A closed pump motor is cooled by air blown along its fins, and we need the wheel that moves it. The shaft turns at about 3,450 rpm, in either direction if the installer swaps two phases.

Take heights from the shaft's shoulder, where the wheel sits. Above it the shaft is 10 mm in diameter and knurled at the foot. A flat, 4 mm from the axis, is fully cut from 5 mm up. A circlip sits at 14 mm.

A sheet cover surrounds the wheel: 134.4 mm square inside, its roof at 33.2 mm. Air enters through a grille in the roof, 105 mm across, and leaves downward along the cover's walls. On two sides, lugs for the cover's screws stand up to 3 mm, between 49 and 67 mm from the axis.

The air is warm and carries coolant mist. Quantity: 20,000 a year.

Since the motor may turn either way, the nine blades are straight and radial; curved ones would favour one direction. The wheel is moulded in PA6-GF30 in one piece. At 116 mm diameter the rim runs at 21 m/s, and 1,360 × 21² gives only about 0.6 MPa in it, so 2 mm is enough for the disc and the blades' feet.

The disc's underside is at 6 mm, 3 mm above the cover's lugs. The blades stand on top of it, facing the grille, and end at 27 mm, 6.2 mm below the roof. Their inner corners slope away, from 5 mm high near the hub to 19 mm at about 35 mm radius, which leaves an open inlet in the middle.

The bore is 9.94 mm; its first 6 mm are round and grip the knurl. Above that, a flat matches the shaft's, so the wheel cannot slip. The hub is 14 mm long and ends at the circlip.

The part in OpenSCAD (millimetres):

```openscad
// Fan. Radial blades, for either sense of rotation

$fn = 180;

DIE_DRAFT = 1;
FAN_D = 116;
FAN_HUB_D = 16;
FAN_HUB_L = 14;
FAN_DISC_Z = 6;
FAN_H = 27;
FAN_T = 2;
FAN_BLADES = 9;
DRIVE_D = 10;
FAN_FLAT = 4;
PRESS = 0.03;

hub = FAN_HUB_D / 2;
rim = FAN_D / 2;
eps = 0.01;

// A solid of revolution through [r, z] corners.
module turned(profile) {
    rotate_extrude() polygon(profile);
}

// One blade along +x, drafted on all four sides and sunk into the disc by eps.
module blade() {
    length = rim - hub;
    height = FAN_H - FAN_DISC_Z - FAN_T;
    draft = 2 * height * tan(DIE_DRAFT);
    translate([(hub + rim) / 2 - 1, 0, FAN_DISC_Z + FAN_T - eps])
        linear_extrude(height + eps, scale = [1 - draft / length, 1 - draft / FAN_T])
            square([length, FAN_T], center = true);
}

module blades() {
    difference() {
        for (i = [0 : FAN_BLADES - 1])
            rotate(i * 360 / FAN_BLADES) blade();
        turned([[0, FAN_HUB_L - 1], [2 * hub, FAN_HUB_L - 1], [0.6 * rim, FAN_H],
                [0.6 * rim, FAN_H + eps], [0, FAN_H + eps]]);
    }
}

module bore() {
    // grips the shaft's knurl
    translate([0, 0, -eps])
        cylinder(r = DRIVE_D / 2 - PRESS, h = FAN_DISC_Z + eps);
    translate([0, 0, -eps])
        linear_extrude(FAN_HUB_L + 2 * eps)
            intersection() {
                circle(DRIVE_D / 2 - PRESS);
                translate([FAN_FLAT - DRIVE_D, -DRIVE_D / 2]) square(DRIVE_D);
            }
}

difference() {
    union() {
        blades();
        turned([[0, 0], [hub - 0.3, 0], [hub, FAN_DISC_Z], [rim, FAN_DISC_Z], [rim, FAN_DISC_Z + FAN_T],
                [hub, FAN_DISC_Z + FAN_T], [hub - 0.3, FAN_HUB_L], [0, FAN_HUB_L]]);
    }
    bore();
}
```
